Please design the hold-down for the two front batteries of a remote-controlled mower. They stand end to end in one row, 362 mm long and 77 wide, with level tops. Each weighs 6.4 kg. Their terminals are 12 mm posts, 25.5 mm to one side of the row's long middle line. An M6 upright rod stands on that line 8 mm beyond each end of the row, and nuts on the rods pull the hold-down onto the batteries.

The worst case is the machine on its back, with both batteries hanging in it: 126 N. It may bow then, but must not stay bent. Rain and some battery acid reach it. We build 300 machines a year with one each.

A flat bar along the row's middle line does the job, since both rods stand on that line. At 24 mm wide it stays 7.5 mm clear of the terminal posts. Two 6.6 mm holes, 378 mm apart, take the rods, and 8 mm of bar beyond each hole's centre makes it 394 mm long.

With the machine upside down each rod carries 63 N. The bending in the middle is 63 N × 98.5 mm = 6.2 N·m, and a 24 × 3 section gives 36 mm³, so 172 MPa. S235 springs back from that. The bar does bow by about 8 mm, which I accept for a rollover.

It is laser cut from 3 mm sheet with its holes and 4 mm corner radii in one pass. There is no bend in it, and paint keeps off the wet.

The model, in FreeCAD:

```python
"""Front clamp."""

import FreeCAD as App
import Part
from FreeCAD import Vector

CLEAR = {3: 3.4, 4: 4.5, 5: 5.5, 6: 6.6, 8: 9, 10: 11, 12: 13.5}  # ISO 273 clearance holes
BATTERY = (181, 77, 170)
FRONT_BATTERY = (90.6, 353)
CLAMP_W = 24
CLAMP_T = 3
CLAMP_REACH = 8
FRONT_CLAMP_SPAN = 2 * FRONT_BATTERY[0] + BATTERY[0] + 2 * CLAMP_REACH
span = FRONT_CLAMP_SPAN

length = span + 2 * CLAMP_REACH
part = Part.makeBox(length, CLAMP_W, CLAMP_T, Vector(-length / 2, -CLAMP_W / 2, 0))
corners = [e for e in part.Edges if abs(e.CenterOfMass.z - CLAMP_T / 2) < 0.01]
part = part.makeFillet(4, corners)

for x in (-span / 2, span / 2):
    part = part.cut(Part.makeCylinder(CLEAR[6] / 2, CLAMP_T + 2, Vector(x, 0, -1)))

result = part
Part.show(result)
```
